In a planer's feed gearbox, the user picks the fast feed by sliding a wheel into mesh with this pinion.

1. The pinion sits on a shaft of 10.03 mm diameter, between a 14.6 mm collar and another gear. The space is 6 mm long.
2. The sliding wheel has 54 teeth of module 1 without profile shift and is 5 mm wide. Its axis is 36 mm away.
3. The wheel comes in from the collar's side and ends 6 mm from the pinion's far face, flush with the collar. The first 0.6 mm of its teeth is pointed.
4. The pinion carries 1.75 N m when the feed rollers slip.
5. It runs in grease. We need 4,000 a year.

Centre distance and mating wheel leave one tooth count: 2 x 36 - 54 = 18 at module 1, with no shift.

The teeth must let the wheel in. At the collar's end their last 0.6 mm is pointed, so tooth meets gap instead of flat face. The root is 15.5 mm across, larger than the collar, which therefore doesn't block the way.

It is 6 mm thick and fills its space. With both pointed ends taken off, 3.8 mm of full tooth remains in mesh. The tooth force is 1.75 / 0.009 = 194 N, which gives about 165 MPa at the root.

The bore is a plain 10 mm, pressed on with 0.03 mm of interference. At a friction of 0.1 that holds about 11 N m, so no key has to weaken the 2.75 mm wall under the teeth.

A flat part with no undercut is well suited to sintering. It is then hardened and ground.

The part in CadQuery (millimetres):

```python
"""Fast pinion."""

import math
import cadquery as cq

FAST_PINION = 18
BACKLASH = 0.1
WHEEL_T = 6


def polar(r, angle):
    return r * math.cos(math.radians(angle)), r * math.sin(math.radians(angle))


def slope(angle):
    return math.tan(math.radians(angle))


def gear(teeth, z, shift=0, ease=0):
    """Involute teeth of module 1; ease comes off flanks and root, and twice off the tip."""
    base, root, tip = teeth / 2 * math.cos(math.radians(20)), teeth / 2 - 1.25 + shift - ease, teeth / 2 + 1 + shift - 2 * ease
    involute = lambda r: math.sqrt(r * r / base**2 - 1) - math.acos(base / r)
    half = lambda r: math.degrees((math.pi / 2 + 2 * shift * slope(20) - BACKLASH - 2 * ease) / teeth + involute(teeth / 2) - involute(r))
    low = max(base, root + 0.3)
    flank = [(r, half(r)) for r in (low, (low + tip) / 2, tip)]
    foot = (root, half(low) + math.degrees(0.2 / root))
    point = lambda p, side, k: polar(p[0], k * 360 / teeth + side * p[1])
    outline = cq.Workplane("XY", origin=(0, 0, z)).moveTo(*point(foot, -1, 0))
    for k in range(teeth):
        if k:
            outline = outline.lineTo(*point(foot, -1, k))
        outline = (
            outline.lineTo(*point(flank[0], -1, k))
            .threePointArc(point(flank[1], -1, k), point(flank[2], -1, k))
            .lineTo(*point(flank[2], 1, k))
            .threePointArc(point(flank[1], 1, k), point(flank[0], 1, k))
            .lineTo(*point(foot, 1, k))
        )
    return outline.close()


def shifted_teeth(teeth, z, shift=0):
    """Teeth that slide into mesh: their ends at z[1] are pointed, from a land that spares the punch's edge."""
    body = gear(teeth, z[0], shift).extrude(z[1] - 0.6 - z[0])
    ends = [gear(teeth, z[1] - down, shift, ease).val() for down, ease in ((0.6, 0.15), (0, 0.5))]
    return body.union(cq.Workplane(obj=cq.Solid.makeLoft(ends, True)))


bore = 10

pinion = shifted_teeth(FAST_PINION, (0, WHEEL_T))
pinion = pinion.cut(cq.Workplane("XY").circle(bore / 2).extrude(WHEEL_T))

result = pinion
```
